Datum: the fore-and-aft axis about which an exoskeleton's foot rolls under its ankle.

- Job: keep the lifted foot against its steel stop, yet let the wearer roll it off.
- Below: a flat steel table 16.5 mm under the axis, which ends 31 mm outboard of it.
- Above: the ankle's flat shoulder, 6 mm over the axis when the leg is upright. At the stop it tilts 1.5° away from the table; at the other end of the roll, 18.5° toward it.
- Inboard: the ankle's core swings out to 12 mm from the axis.
- Front and back: steel ears 46 mm apart.
- The lifted foot weighs about 4.8 kg, 95 mm inboard, so it needs about 4.5 Nm at the stop. The far end may take 25 Nm.
- One squeeze at each step, indoors.
- 4 needed a year.

The gap is 22.5 mm upright and closes to about 15 mm at the pad's middle, so the spring must be soft and squeeze far. Solid rubber hardly changes volume and would bulge into the ears. Cellular polyurethane foam of about 4 MPa can be squeezed by half.

A block 16 × 42 mm and 25 mm high, centred 23 mm outboard, starts with 1.9 mm of squeeze at the stop: 4 × 672 × 1.9 / 25 = 204 N, or 4.7 Nm. That just holds the foot up. At the far end it gives about 24 Nm, and its outer edge is squeezed by 50 %.

The 42 mm length leaves 2 mm to each ear for bulging, and the inner face stays 3 mm off the swinging core. It is cut from 25 mm sheet, with corners of R2, and glued to the table.

The model, in OpenSCAD:

```openscad
// Roll pad.
//
// The origin is the middle of its underside, 16.5 mm under the roll axis and 23 mm outboard of it; x is sideways, y runs along the axis and z up.

$fn = 96;

roll_pad = [16, 42, 25];
corner_radius = 2;

module flat_roll_pad() {
    offset(r = corner_radius)
        square([roll_pad[0] - 2 * corner_radius, roll_pad[1] - 2 * corner_radius], center = true);
}

linear_extrude(height = roll_pad[2])
    flat_roll_pad();
```
